Design the foot of a lift-out tube rack that stands inside a glass chamber. The datum is the centre of the chamber floor; x runs lengthwise.

- Floor: 263.2 x 69.2 mm, joined to the walls by a 6 mm radius. The upright corners between the walls have a radius of 6.6 mm there.
- Three upright posts, 10 mm across, with M6 studs 7.5 mm long, at (-105, 5), (0, -5) and (105, 5).
- A nut and shank stick out of the +x end wall at y = -18, 19 mm up. They are 21 mm across and reach inward to x = 121.8. The rack is lowered straight past them, and users will put it in either way round.
- The rack should find its place with little sideways play, yet never bind at 40 °C.
- Load: about 10 N with full tubes.
- Wet with water, alcohols, acetonitrile and hexane.
- 500 are needed each year.

The base must locate the rack by the glass alone, so its outline does the work. I make it 261 x 68 mm, which leaves 1.1 mm at each end and 0.6 mm at each side. PP stands water, alcohols and acetonitrile, and splashes of hexane, but it grows about 0.4 mm at each end over 20 degrees, and the end gap covers that. A long soak in hexane swells it too, and 0.5% would use up the 0.7 mm then left at each end, so the rack must not be left standing in hexane.

It is milled from 8 mm sheet. That thickness takes the whole 7.5 mm stud, in holes tapped right through. A 5.5 mm bevel round the underside clears the curve where floor meets wall; with a square edge the plate would ride up on it.

To pass the nut I cut away the corner beyond x = 119 and y = -4. That misses the shank by 2.8 mm and the nut's side by 3.5 mm, more than the base can shift. The opposite corner gets the same notch, so the rack goes in either way round.

CAD program (build123d, mm):

```python
"""Rack base."""

from build123d import *

UP = (Align.CENTER, Align.CENTER, Align.MIN)
STUD_D = 6
BASE_L, BASE_W, BASE_T, BASE_R, BASE_BEVEL = 261, 68, 8, 7, 5.5  # 0.6 clear of the glass at the sides and 1.1 at the ends, where it grows most when warm
NOTCH_X, NOTCH_Y, NOTCH_R = 119, -4, 6  # pass the wall nut either way round
POST_X = 105
POST_Y = 5
POSTS = [(-POST_X, POST_Y), (0, -POST_Y), (POST_X, POST_Y)]

with BuildPart() as base:
    with BuildSketch():
        RectangleRounded(BASE_L, BASE_W, BASE_R)
    extrude(amount=BASE_T)
    chamfer(base.edges().group_by(Axis.Z)[0], BASE_BEVEL)  # clears the floor's fillets
    with BuildSketch(), PolarLocations(0, 2), Locations((NOTCH_X, NOTCH_Y)):
        RectangleRounded(BASE_W, BASE_W, NOTCH_R, align=(Align.MIN, Align.MAX))
    extrude(amount=BASE_T, mode=Mode.SUBTRACT)
    with Locations(*POSTS):
        Cylinder(STUD_D / 2, BASE_T, align=UP, mode=Mode.SUBTRACT)

result = base.part
```
